- Closes the connector box at the back of a robot's base and carries everything that plugs in there.
- Datum: plate centre, u across, v up.
- Box end: 104 mm high, 120 mm wide at the bottom and 115 at the top, round a mouth of 106 × 92 mm, with M4 threads at u = ±53, v = −43, 0 and 43.
- Two multipole sockets centred at (−24, 10) and (10, 10): each needs a 22 × 50 mm opening and M3 screws 32 mm above and below its centre. Their flanges are 4 mm thick, and the screws are M3 × 8.
- Two air unions with M10 stems and lock nuts at (36, 33) and (36, 2).
- Behind: a battery tray on M4 screws at v = −30, u = −38, −7 and 14; an earth screw, M4, at (36, −15).
- Hands push and pull the plugs. Oil mist.
- 800 a year.

A flat plate with many openings suits a laser, which cuts outline, socket openings, screw holes and air holes in one pass. Sockets, tray and earth need threads, so eight holes are then drilled and tapped in a jig.

Thread depth sets the thickness. At 4 mm an M3 has eight turns and an M4 nearly six, and an M3 × 8 through a socket's 4 mm flange ends flush behind. Steel holds such short threads better than aluminium would when plugs are pulled often.

The plate is 118 × 102 mm with 6 mm corners. It covers the mouth, though its upper corners stand out by under 2 mm where the box narrows. The air holes are 10.3 mm, plain, because lock nuts hold the unions. Paint keeps off rust; the earth screw's seat must stay bare.

The model, in OpenSCAD:

```openscad
// Connector plate.

$fn = 96;

PANEL_SIZE = [118, 102];
PANEL_T = 4;
PANEL_SCREWS = [for (y = [-53, 53], z = [-43, 0, 43]) [y, z]];
CLEARANCE = 4.5;  // M4
SOCKETS = [[-24, 10], [10, 10]];
SOCKET_CUT_OUT = [22, 50];
SOCKET_SCREWS = 32;
SOCKET_SPOTS = [for (at = SOCKETS, way = [-1, 1]) at + [0, way * SOCKET_SCREWS]];
PANEL_AIR = [[36, 33], [36, 2]];
EARTH_STUD = [36, -15];
TRAY_SCREWS = [[-38, -30], [-7, -30], [14, -30]];
eps = 0.01;

// The outline of a rectangle with round corners.
module centred(size, r) {
    offset(r = r)
        square(size - 2 * [r, r], center = true);
}

module rounds(spots, d) {
    for (at = spots)
        translate(at)
            circle(d = d);
}

// A laser-cut plate: its outline, the outlines of its openings, and the threads that are machined afterwards.
difference() {
    linear_extrude(PANEL_T)
        centred(PANEL_SIZE, 6);

    translate([0, 0, -eps])
        linear_extrude(PANEL_T + 2 * eps) {
            rounds(PANEL_SCREWS, CLEARANCE);
            rounds(PANEL_AIR, 10.3);
            for (at = SOCKETS)
                translate(at)
                    centred(SOCKET_CUT_OUT, 2);

            // M3 threads
            rounds(SOCKET_SPOTS, 3);
            // M4 threads
            rounds(concat(TRAY_SCREWS, [EARTH_STUD]), 4);
        }
}
```
